In each fork of a 1.5 t pallet truck, an arm with the load rollers swings about a cross pin by 62° at every lift, some 30 times an hour. Design that pin; 300 are needed a year. The fork is 182 mm wide outside, and nothing may project. Measured from its middle, the pin is held in 20 mm bores from 72.5 to 91 mm on each side, and the arm turns on it in two lined bushes of 20 mm bore, from 32 to 72 mm. A tapped M6 hole enters each bore from below, 78.75 mm from the middle. A push rod loads the arm with 28 kN along the fork and the rollers with 6.1 kN upward. The pin goes in from the side and must come out again for service, close to a dusty floor.

The two forces add up to 28.7 kN, or 14.3 kN at each end. If bores and bushes bear evenly, their middles are 29.8 mm apart, which bends the pin with 427 N m. At 19.95 mm diameter that is about 550 MPa. Mild steel would yield, so the pin is 42CrMo4, turned, hardened and ground. The ground surface also suits the lined bushes, which bear 18 MPa.

The diameter leaves 0.05 mm of play in the bores, so the pin slides in by hand. At 182 mm it ends flush with the fork's sides, and its chamfered ends find the bushes.

Two grooves, 6.2 mm wide and 18 mm in diameter, lie 78.75 mm from the middle. The tips of M6 set screws are tightened onto their floors: friction keeps the pin from turning, and the grooves' flanks keep it from wandering. They lie within the supports, outside the highest bending.

The part in CadQuery (millimetres):

```python
"""Arm pivot."""

import cadquery as cq

SIDES = (-1, 1)  # right, left
FORK_WIDTH = 182
FORK_T = 6
AXLE_D = 20
PIN_PLAY = 0.05
BOSS_LENGTH = 12.5
LOCK_GROOVE = (18, 6.2)

PIVOT_SCREW_YS = [s * (FORK_WIDTH / 2 - FORK_T - BOSS_LENGTH / 2) for s in SIDES]
diameter = AXLE_D - PIN_PLAY
half = FORK_WIDTH / 2
r = diameter / 2

part = (
    cq.Workplane("XZ")
    .polyline([(0, -half), (r - 0.6, -half), (r, 1 - half), (r, half - 1), (r - 0.6, half), (0, half)])
    .close()
    .revolve(360, (0, 0), (0, 1))
)

for z in PIVOT_SCREW_YS:
    groove = (
        cq.Workplane("XY", origin=(0, 0, z - LOCK_GROOVE[1] / 2))
        .circle(diameter / 2 + 1)
        .circle(LOCK_GROOVE[0] / 2)
        .extrude(LOCK_GROOVE[1])
    )
    part = part.cut(groove)

result = part
```
